Front wall and floor of the electrics box behind a slope mower; 400 a year. Datum: x rearward from the wall's outer face, y from the middle, z from the ground.

- Carried by M8 threads ahead of the wall: y ±270, z 352 and 398.
- Flat side walls join at y ±293.5.
- The lid lies on top at z 533.5 and covers the back, inner face at x 174.5. Its M6 screws: y 0, ±259, z 323.
- Units inside the wall, on flush M4 studs (y, z): ±98 and ±206, 482; -192 and -68, 370; 75 and 145, 357 and 413; -20, 354 and 416. Board on 4.2 mm pillars: ±71, 444 and 512.
- Cable grommets for 40 mm holes: ±266, 483.
- Arms ahead of the wall at y ±268, near its top, bring in 79 N m when someone leans.
- Ribs 2 mm thick and up to 30 deep are welded behind the wall at y ±239, z 345 to 530.
- Rain; any water must leave on side slopes.

Water decides the shape. Wall, floor and rear lip are one 1.5 mm DC01 sheet with three bends, so there is no seam across the floor. The floor falls from the wall at z 312 to a keel at x 62, z 225, then rises to the rear at z 297. Water gathers along the keel, and a notch at each end lets it out on whichever side is lower.

The rear lip stands up to z 338 inside the lid. Its three 8.7 mm holes take clinch nuts, so the lid's screws need no loose nuts.

The wall carries the listed units. Holes of 4 and 4.2 mm take pressed-in studs and pillars that end flush, so nothing sticks out ahead and each unit is fitted from the open rear. Four 9 mm holes take the mounting bolts and two of 40 mm the grommets.

Thin sheet alone is soft against 79 N m, so the wall relies on the side walls and on ribs welded behind it. Laser and brake suit 400 a year.

The model, in build123d:

```python
"""Housing tub. The wall's outer face lies at x = 310 here; y and z are the brief's."""

import math
from build123d import *

SIDES = (-1, 1)  # left, right
CLEAR = {3: 3.4, 4: 4.5, 6: 6.6, 8: 9, 10: 11, 12: 13}  # clearance holes
CLINCH = {4: (5.4, 7.9, 2), 6: (8.7, 11, 4)}  # clinch nuts: hole, body, height
STANDOFF_D = 4.2
BRACKET_Y = 270
SHEET_T = 1.5
BOX_FRONT, BOX_REAR, BOX_TOP, BOX_HALF = 310, 486, 535, 295
BOX_CHIN = 298
BOX_KEEL = (372, 225)
BOX_KNEE = 312
BOX_INSIDE = BOX_HALF - SHEET_T
BOX_LIP, BOX_BOLTS = 338, [(side * BRACKET_Y, z) for side in SIDES for z in (352, 398)]
DRAIN_R, DRAIN_W = 8, 4  # a notch at each end of the keel
LID_SCREW_Y = (-259, 0, 259)
LID_SCREW_Z = 323
GROMMET_Y = 266
GROMMET_Z = 483
GROMMET_HOLE = 40
BOARD_AT = (0, 478)
BOARD_PITCH = (68, 142)
DRIVER_AT = (152, 482)
DRIVER_PITCH = 108
RELAY_AT, RELAY_PITCH = ((75, 385), (145, 385)), 56  # main contactor, starter solenoid
BRANCH_AT, BRANCH_PITCH = (-20, 385), 62  # fuses of the board's lead and the charging socket's
BUS_AT = (-130, 370)
BUS_PITCH = 124
UP = (Align.CENTER, Align.CENTER, Align.MIN)


def outline(corners):
    """A face through corners (x, y), or (x, y, radius) where one is rounded."""
    points = [Vector(c[0], c[1]) for c in corners]
    if sum(a.cross(b).Z for a, b in zip(points, points[1:] + points[:1])) < 0:
        return outline(corners[::-1])
    ends, edges = [], []
    for k, (corner, p) in enumerate(zip(corners, points)):
        back, on = (points[k - 1] - p).normalized(), (points[(k + 1) % len(points)] - p).normalized()
        radius, half = corner[2] if len(corner) > 2 else 0, math.acos(max(-1, back.dot(on))) / 2
        ends.append((p + back * (radius / math.tan(half)), p + on * (radius / math.tan(half))))
        if radius:
            edges.append(Edge.make_three_point_arc(ends[-1][0], p + (back + on).normalized() * (radius / math.sin(half) - radius), ends[-1][1]))
    edges += [Edge.make_line(a[1], b[0]) for a, b in zip(ends, ends[1:] + ends[:1]) if (a[1] - b[0]).length > 1e-6]
    face = Face(Wire(edges))
    return face if face.normal_at().Z > 0 else -face


def folded(corners, t, r):
    """The section of a sheet t thick that lies on the left of the line through corners, with bends of inside radius r."""
    points = [Vector(*c) for c in corners]
    lefts = [Vector(a.Y - b.Y, b.X - a.X).normalized() for a, b in zip(points, points[1:])]
    near, far = [], []
    for p, m, n in zip(points, lefts[:1] + lefts, lefts + lefts[-1:]):
        q, turn = p + (m + n) * (t / (1 + m.dot(n))), m.cross(n).Z
        radii = (0, 0) if abs(turn) < 1e-6 else (r + t, r) if turn > 0 else (r, r + t)
        near.append((p.X, p.Y, radii[0]))
        far.append((q.X, q.Y, radii[1]))
    return outline(near + far[::-1])


def place(origin, z=(0, 0, 1), x=None):
    return Plane(origin, x or ((0, 1, 0) if abs(z[0]) > 0.9 else (1, 0, 0)), z).location


def square(middle, pitch):
    """The four corners of a pattern of holes."""
    along, across = pitch if isinstance(pitch, tuple) else (pitch, pitch)
    return [(middle[0] + a * along / 2, middle[1] + b * across / 2) for a in SIDES for b in SIDES]


UNIT_STUDS = [
    *[(side * DRIVER_AT[0] + end * DRIVER_PITCH / 2, DRIVER_AT[1]) for side in SIDES for end in SIDES],
    *[(BUS_AT[0] + end * BUS_PITCH / 2, BUS_AT[1]) for end in SIDES],
    *[(y, z + end * pitch / 2) for (y, z), pitch in (*[(at, RELAY_PITCH) for at in RELAY_AT], (BRANCH_AT, BRANCH_PITCH)) for end in SIDES],
]
BOARD_PILLARS = square(BOARD_AT, BOARD_PITCH[::-1])

lip = BOX_REAR - SHEET_T
with BuildPart() as tub:
    with BuildSketch(Plane.XZ):
        add(folded([(BOX_FRONT, BOX_TOP - SHEET_T), (BOX_FRONT, BOX_KNEE), BOX_KEEL, (lip, BOX_CHIN - 1), (lip, BOX_LIP)], SHEET_T, SHEET_T))
    extrude(amount=BOX_INSIDE, both=True)
    with BuildSketch(Plane.YZ.offset(BOX_FRONT)):
        with Locations(*BOX_BOLTS):
            Circle(CLEAR[8] / 2)
        with Locations(*[(side * GROMMET_Y, GROMMET_Z) for side in SIDES]):
            Circle(GROMMET_HOLE / 2)
        with Locations(*UNIT_STUDS):
            Circle(4 / 2)
        with Locations(*BOARD_PILLARS):
            Circle(STANDOFF_D / 2)
    extrude(amount=SHEET_T, mode=Mode.SUBTRACT)
    with Locations(*[place((lip, y, LID_SCREW_Z), (1, 0, 0)) for y in LID_SCREW_Y]):
        Hole(CLINCH[6][0] / 2, SHEET_T)
    with Locations(*[place((BOX_KEEL[0], side * BOX_INSIDE, BOX_KEEL[1] + 1.4), (0, -side, 0)) for side in SIDES]):
        Cylinder(DRAIN_R, DRAIN_W, align=UP, mode=Mode.SUBTRACT)

result = tub.part
```
